The front bumper of a floor robot must yield to a touch, report it and return to centre. Design the part that carries it.

Datum: the robot's centre; x across, y ahead.
- Guides: three fixed round pins of 7.6 mm at (±198, 36) and (0, 201), with a gap of 2.3 mm between shoulder and washer.
- Travel: 5 mm back, and 3 mm to either side in a glancing hit. The bumper itself meets the chassis at the end.
- Two compression springs, 7.2 mm inside, run forward from fixed seats at (±105, 160). Fitted length 26 mm, about 8.5 N each.
- Bumper: four 3.5 mm screws on a radius of 230, at 15°, 65°, 115° and 165° from x. Its inner wall is at radius 244.
- Two light beams at (±125, 132), in forks 6 mm wide, to be broken by the push.
- Indoor dust and damp. 2,000 a year.

Everything this part does lies in one plane, so it is a flat half ring of 2 mm mild steel, laser-cut and zinc plated. In the 2.3 mm gaps it has 0.3 mm of play.

The guide windows do the centring. Each narrows to a round of 7.7 mm, with flanks 60° from straight back, and the two springs push the ring onto its three pins with about 17 N in all. A frontal touch moves the ring straight back. A glancing one slides it along a flank, up to 3 mm aside. The windows allow 5.8 mm of travel, so the bumper stops on the chassis before the pins are hit.

Tongues 6.6 mm wide and 9 mm long reach into the springs and keep them in line. The flags stand 1 mm short of the light beams, so a short push already counts. They are 12 mm wide: the fork's 6 mm and 3 mm of sideways travel on each side.

The ring runs from radius 196 to 238, which leaves 6 mm to the bumper's wall.

The model, in FreeCAD:

```python
"""Bumper carrier. Slides, greased, on three pins of the deck; their V-shaped windows centre it, and let it give way along a glancing hit.
Tongues guide the springs, and each flag stands in its sensor's fork, 1 short of the beam."""

import math
import FreeCAD as App
import Part
from FreeCAD import Vector

BUMPER_RIM_R = 229
BUMPER_TRAVEL = 5
CARRIER_T = 2
CARRIER_R = (196, 238)
CARRIER_ANGLES = (15, 65, 115, 165)
CARRIER_PINS, BUMPER_SPRINGS, BUMPER_SENSORS = [(-198, 36), (0, 201), (198, 36)], [(-105, 160), (105, 160)], [(-125, 114), (125, 114)]
BUMPER_SWING, BUMPER_FLANK = 3, 60  # a glancing hit moves it so far sideways, along flanks at this angle from straight back
BUMPER_SPRING = dict(wire=0.9, outer=9, active_coils=9, free_length=33, fitted_length=26)


def tan(degrees):
    return math.tan(math.radians(degrees))


def polar(r, degrees, about=(0, 0)):
    return (about[0] + r * math.cos(math.radians(degrees)), about[1] + r * math.sin(math.radians(degrees)))


def rect(x0, x1, y0, y1):
    return Part.makeBox(x1 - x0, y1 - y0, CARRIER_T, Vector(x0, y0, 0))


def disc(d, at=(0, 0)):
    return Part.makeCylinder(d / 2, CARRIER_T, Vector(*at, 0))


def hull(circles):
    """A plate in the outline of a belt laid anticlockwise round circles (centre, radius)."""
    ways = []
    for (a, ra), (b, rb) in zip(circles, circles[1:] + circles[:1]):
        ways.append(math.degrees(math.atan2(b[1] - a[1], b[0] - a[0]) - math.acos((ra - rb) / math.dist(a, b))))
    edges = []
    for k, (a, ra) in enumerate(circles):
        (b, rb), start, sweep = circles[(k + 1) % len(circles)], ways[k - 1], (ways[k] - ways[k - 1]) % 360
        edges.append(Part.Arc(*(Vector(*polar(ra, start + sweep * f, a), 0) for f in (0, 0.5, 1))).toShape())
        edges.append(Part.makeLine(Vector(*polar(ra, ways[k], a), 0), Vector(*polar(rb, ways[k], b), 0)))
    return Part.Face(Part.Wire(edges)).extrude(Vector(0, 0, CARRIER_T))


def slot(a, b, w):
    return hull([(a, w / 2), (b, w / 2)])


def carrier_screws():
    return [polar(BUMPER_RIM_R + 1, a) for a in CARRIER_ANGLES]


def spring_span(point):
    """The y of a bumper spring's seat on the deck and of its seat on the carrier."""
    return point[1], point[1] + BUMPER_SPRING["fitted_length"]


carrier = disc(2 * CARRIER_R[1]).cut(disc(2 * CARRIER_R[0])).common(rect(-300, 300, 48, 300))
pads = [slot((x, y + 3), (x, y + 24), 24) for x, y in CARRIER_PINS] + [rect(x - 6, x + 6, y + 19, y + 46) for x, y in BUMPER_SENSORS]
carrier = carrier.multiFuse(pads).removeSplitter()

for p in BUMPER_SPRINGS:
    tongue = rect(p[0] - 3.3, p[0] + 3.3, spring_span(p)[1] - 9, 200)
    carrier = carrier.cut(rect(p[0] - 12, p[0] + 12, 140, spring_span(p)[1]).cut(tongue))

flank, end = BUMPER_SWING / tan(BUMPER_FLANK), BUMPER_TRAVEL + 0.8
corners = [(0, 0), (BUMPER_SWING, flank), (BUMPER_SWING, end), (-BUMPER_SWING, end), (-BUMPER_SWING, flank)]
for x, y in CARRIER_PINS:
    carrier = carrier.cut(hull([((x + dx, y + dy), 3.85) for dx, dy in corners]))
for p in carrier_screws():
    carrier = carrier.cut(disc(4, p))

result = carrier.removeSplitter()
Part.show(result)
```
